Under an outdoor robot a removable plate closes the battery's opening, 212 mm long (x) and 258 mm wide (y), and this part keeps splashed water out of the joint. The floor round the opening is a welded sheet 284 mm wide, which may be 1 mm out of flat; the plate is 272 mm long. Eight M5 screws at x ±124, y ±42 and ±126 from the centre pass through sleeves 12 mm across, which hold plate and floor 4 mm apart. The joint is opened at every battery change, between −20 and +50 °C, and 200 are needed a year.

A welded floor isn't flat enough for a thin, hard gasket, so I use soft closed-cell foam, 6 mm thick. The sleeves stop it at 4 mm, two thirds of its thickness. Where the floor stands 1 mm away, the foam is still squeezed by 1 mm.

It is one frame, 272 × 284 mm outside, cut by laser from self-adhesive sheet, so it has no joints at the corners. The adhesive holds it on the plate when that is lowered. Its opening is 214 × 260 mm, 1 mm back from the floor's edge on every side, so the battery doesn't drag on it.

The frame is 29 mm wide at the ends, where the screws are, and 12 mm along the sides. Holes of 12.5 mm clear the sleeves and leave almost 6 mm of foam outside them.

The model, in CadQuery:

```python
"""Belly gasket."""

import cadquery as cq

TUB_Y = 146
TUB_T = 4
DECK_GASKET_T = 6
LIMITER_D = 12
BATTERY_L = 210
BATTERY_W = 256
BATTERY_PLAY = 1
BELLY_X = 136
BELLY_SCREW_X = 124
BELLY_SCREW_Y = (42, 126)
SIDES = (1, -1)


def plate(length, width, radius):
    return (
        cq.Workplane("XY")
        .rect(length, width)
        .extrude(DECK_GASKET_T)
        .edges("|Z")
        .fillet(radius)
    )


BULKHEAD_X = BATTERY_L / 2 + BATTERY_PLAY
BAY_Y = BATTERY_W / 2 + BATTERY_PLAY
BELLY_HOLES = [(end * BELLY_SCREW_X, side * y) for end in SIDES for side in SIDES for y in BELLY_SCREW_Y]


def bay(grow):
    return plate(2 * (BULKHEAD_X + grow), 2 * (BAY_Y + grow), 8 + grow)


holes = (
    cq.Workplane("XY")
    .pushPoints(BELLY_HOLES)
    .circle((LIMITER_D + 0.5) / 2)
    .extrude(DECK_GASKET_T)
)

gasket = plate(2 * BELLY_X, 2 * (TUB_Y - TUB_T), 6).cut(bay(1)).cut(holes)

result = gasket
```
